At the front edge of a delivery robot's cargo opening, a lid shuts and its striker drops through a slot, 10 × 34 mm, in the polycarbonate rim to the latch below. Design the piece round that slot. Datum: the striker's middle on the rim's top; x rearward, y sideways. The striker is a U of 4 mm wire, 28 mm wide over its legs, centred in that slot; when the lid is shut, its crossbar lies 15 mm below the rim's top. An M4 nut, 3.2 mm high, sits on each leg under the lid. The lid swings on a hinge 437 mm behind the datum and 34 mm below it. The lid's flat underside comes to rest 9 mm above the rim, on two stick-on feet, 10 mm across and 3 mm high, at y ±30, which your piece carries. The lid's front wall hangs down at x −9, to 2 mm above the rim; the cargo opening begins at x 12.5. A 6 mm wide rain kerb runs up to your piece from both sides along the opening's edge, and its ends are cut to your outline. The lid's motor presses with up to 23 N here. Rain and sun. One a robot, 300 a year.

The lid's rest height settles the thickness: 9 mm less the 3 mm feet leaves 6 mm. So I mill it from 6 mm ABS sheet, with a 6 mm cutter, and bond it flat to the rim. It must not be laser cut: ABS melts and chars, and gives off hydrogen cyanide. The 23 N load is trifling for it.

It is 19.5 mm deep, from x −8 to 11.5. That leaves about 1 mm to the shut lid's front wall, 0.65 mm as the wall's lower edge swings past, and 1 mm to the cargo opening. It is 96 mm wide in front and 80 behind, so both feet stand fully on it, and the rain kerb's ends, cut to fit, butt against the 6 mm rounding of its rear corners and the start of the slanted ends. Together they make one closed dam.

The slot is 11 × 36 mm. With the lid shut, the striker has 3.5 mm of air fore and aft and 4 mm at each end; the rim's own slot leaves it 3 mm all round. It swings in from up to 1.4 mm further back, which still leaves 2 mm behind it. Its nuts dip 0.2 mm into my slot, with about 1.5 mm of air fore and aft. So a lid that has grown in the sun still finds its way in. Rounded outer corners spare hands and bags.

CAD program (FreeCAD, mm):

```python
"""Latch guard. The black mouth that the striker dives into; the lid shuts on its two stick-on feet, which aren't drawn.

Drawn in the robot's coordinates: the brief's datum lies at x -133, y 0, z 666.
"""

import math

import FreeCAD as App
import Part
from FreeCAD import Vector

BOND = 0.1
RIM_Z = 666
STRIKER_X = -133
STRIKER_Y = 12
GUARD_T = 6


def rounded(*corners):
    """A face through corners (x, y, radius)."""
    points = [Vector(x, y, 0) for x, y, _ in corners]
    arcs = []
    for i, corner in enumerate(points):
        radius = corners[i][2]
        back = (points[i - 1] - corner).normalize()
        ahead = (points[(i + 1) % len(points)] - corner).normalize()
        half = back.getAngle(ahead) / 2
        reach = radius / math.tan(half)
        middle = (back + ahead).normalize() * (radius / math.sin(half) - radius)
        arcs.append((corner + back * reach, corner + middle, corner + ahead * reach))
    edges = []
    for i, arc in enumerate(arcs):
        edges.append(Part.Arc(*arc).toShape())
        edges.append(Part.LineSegment(arc[2], arcs[(i + 1) % len(arcs)][0]).toShape())
    return Part.Face(Part.Wire(edges))


def prism(face, start, end):
    """Extrudes a face that is drawn on XY, from start to end along z."""
    return face.translated(Vector(0, 0, start)).extrude(Vector(0, 0, end - start))


def panel(width, height, radius, at=(0, 0)):
    u, v = at
    return rounded(*[(u + i * width / 2, v + j * height / 2, radius) for i, j in ((-1, -1), (1, -1), (1, 1), (-1, 1))])


GUARD_TOP = RIM_Z + BOND + GUARD_T


def guard_outline():
    return rounded((-141, -48, 3), (-121.5, -40, 6), (-121.5, 40, 6), (-141, 48, 3))


part = prism(guard_outline(), RIM_Z + BOND, GUARD_TOP)
part = part.cut(prism(panel(11, 2 * STRIKER_Y + 12, 4, (STRIKER_X, 0)), RIM_Z, RIM_Z + 2 * GUARD_T))

result = part
Part.show(result)
```
